This is the starboard leg under the stern hatch of a craft's housing. It rises forward at 60° from the deck. Datum: where the hatch-side face meets the deck; u runs up the slope, n outward from that face.

It is welded below to a level foot plate, 8 mm thick and 30 wide, and above to the underside of a 30 mm wide roof rafter at u = 697, square to it. A 10 mm seal lies on its hatch side.

Through it, from side to side:
- latch bushes, 12 mm, at u = 109, n = -20;
- a 5 mm stop pin at u = 90, n = -7.5;
- a 15.9 mm post, welded in, at u = 344, n = -15, on which a gas spring pushes with 150 N.

M5 rivet nuts (7 mm holes) go into the outboard face at u = 386 and 664, n = -20, and into the underside at u = 180, 420 and 580. Rain gets in. 25 a year.

The foot plate and the roof rafter are both 30 mm wide, so a 30 x 30 x 2 mm tube in 6063-T6 meets them flush and welds all round. It also gives the seal a flat seat.

Even if the gas spring pushed square to the tube, the moment would be 150 x 326 x 353/679 = 25 N m. With the 16 mm post hole taken off, the section modulus is about 1,820 mm³, so the stress is 14 MPa.

The foot is sawn 30° off square to stand on the level plate; the top is square. Along its middle the tube is 679 mm long.

The post hole goes through both walls, so that the post can be welded at each. The latch hole is reamed to 12 mm through both walls in one pass, which keeps the two bushes in line. The holes that must meet the side panel are drilled after welding, from its template. An 8 mm hole low in the underside drains the tube down to 11.5 mm above the foot plate; the last 9 ml or so stays in the foot until it dries out.

The model, in build123d:

```python
"""Starboard steep rafter.

x is the brief's u. y runs to port and z outward, both from the tube's middle, so z = n + 15.
"""

import math
from build123d import *

Y = Vector(0, 1, 0)
Z = Vector(0, 0, 1)
UP = (Align.CENTER, Align.CENTER, Align.MIN)
WALL, TUBE_R = 2, 2  # wall and corner of all rectangular tube
RIVET_NUT = {4: (6, 9, 1, 10, 4.5), 5: (7, 10, 1, 12, 5.5), 6: (9, 13, 1.5, 14, 6.5)}  # hole, head, head's height, body, thread
SPRING_PIN_D = 5  # ISO 8752, in plain drilled holes
RAIL_H = 60
DRAIN_D = 8
SLOPE_ANGLE = 60
U = Vector(math.cos(math.radians(SLOPE_ANGLE)), 0, math.sin(math.radians(SLOPE_ANGLE)))
N = U.cross(Y)
RIDGE_U = 747
ROOF_H = 50
RAFTER = 30
FOOT_T = 8
FOOT_DRAIN_Z = 14  # over the foot plate
PANEL_SCREW_N = -20
PANEL_SCREW_U = (386, 664)
STRUT_FOOT = (344, -15)
STAY_POST_HOLE = 16
LATCH_U = 109
LATCH_BUSH = dict(bore=10, d=12, long=7, flange=18, t=1)
HOOK_HUB = 10
STOP_DROP = 19
LARGE_CLIP = dict(d=13, w=12, t=1.4, reach=14.5, hole=5.3, screw=5)
RAFTER_CLIP_U = (180, 420, 580)  # for clips that hold cables behind the rafter, clear of the hatch's moving parts


def place(point, z=Z, x=None):
    """A place with its z, and its x if given, along these ways."""
    return Location(Plane(point, x_dir=x, z_dir=z))


def hole(at, along, d, depth=None, **more):
    """A drilled hole; without a depth it goes through one wall of a tube."""
    return dict(at=list(at), along=list(along), d=d, depth=depth or WALL + d / 2, **more)


def drill(holes):
    """Cuts the holes from the piece in work; threads stand at their major diameter."""
    for h in holes:
        with Locations(place(h["at"], h["along"])):
            Cylinder(h.get("ream", h["d"]) / 2, h["depth"], align=UP, mode=Mode.SUBTRACT)
            if "tap" in h:
                Cylinder(h["tap"] / 2, h["tap_depth"], align=UP, mode=Mode.SUBTRACT)
            if "countersink" in h:
                Cone(h["countersink"] / 2, 0, h["countersink"] / 2, align=UP, mode=Mode.SUBTRACT)
            if "point" in h:
                with Locations((0, 0, h["depth"])):
                    Cone(h["d"] / 2, 0, h["d"] / 2 / math.tan(math.radians(h["point"] / 2)), align=UP, mode=Mode.SUBTRACT)


def cut(w, h, start, end, mitre=(0, 0), bevel=(0, 0)):
    """A length of rectangular tube along x, w wide and h high, with the angles of its two ends."""
    return dict(w=w, h=h, ends=(start, end), mitre=mitre, bevel=bevel)


def sawn(length):
    start, end = length["ends"]
    with BuildPart() as tube:
        with BuildSketch(Plane.YZ.offset(start - RAIL_H)):
            RectangleRounded(length["w"], length["h"], TUBE_R)
            Rectangle(length["w"] - 2 * WALL, length["h"] - 2 * WALL, mode=Mode.SUBTRACT)
        extrude(amount=end - start + 2 * RAIL_H)
        for x, mitre, bevel, keep in zip((start, end), length["mitre"], length["bevel"], (Keep.TOP, Keep.BOTTOM)):
            split(bisect_by=Plane((x, 0, 0), z_dir=(1, -math.tan(math.radians(mitre)), -math.tan(math.radians(bevel)))), keep=keep)
    return tube.part


STOP_AT = (LATCH_U - STOP_DROP, PANEL_SCREW_N + HOOK_HUB + SPRING_PIN_D / 2)
STEEP_RAFTER_CUT = cut(RAFTER, RAFTER, (FOOT_T + RAFTER / 2 * N.Z) / U.Z, RIDGE_U - ROOF_H, bevel=(SLOPE_ANGLE - 90, 0))


def steep_rafter_holes(side):
    middle = RAFTER / 2
    return [
        hole((STRUT_FOOT[0], side * middle, STRUT_FOOT[1] + middle), -side * Y, STAY_POST_HOLE, RAFTER + 7),
        *[hole((u, 0, -middle), Z, RIVET_NUT[LARGE_CLIP["screw"]][0]) for u in RAFTER_CLIP_U],
        hole(((FOOT_T + FOOT_DRAIN_Z + RAFTER * N.Z) / U.Z, 0, -middle), Z, DRAIN_D),
    ]


def steep_rafter_matched(side):
    """The holes that must meet the side panel's, and the latch's stop pin."""
    outer, middle = side * RAFTER / 2, RAFTER / 2
    return [
        *[hole((u, outer, PANEL_SCREW_N + middle), -side * Y, RIVET_NUT[5][0]) for u in PANEL_SCREW_U],
        hole((LATCH_U, outer, PANEL_SCREW_N + middle), -side * Y, LATCH_BUSH["d"] - 0.2, RAFTER + 6, ream=LATCH_BUSH["d"]),
        hole((STOP_AT[0], outer, STOP_AT[1] + middle), -side * Y, SPRING_PIN_D, RAFTER + 4),
    ]


length = STEEP_RAFTER_CUT
holes = steep_rafter_holes(-1) + steep_rafter_matched(-1)

with BuildPart() as piece:
    add(sawn(length))
    drill(holes)

result = piece.part
```
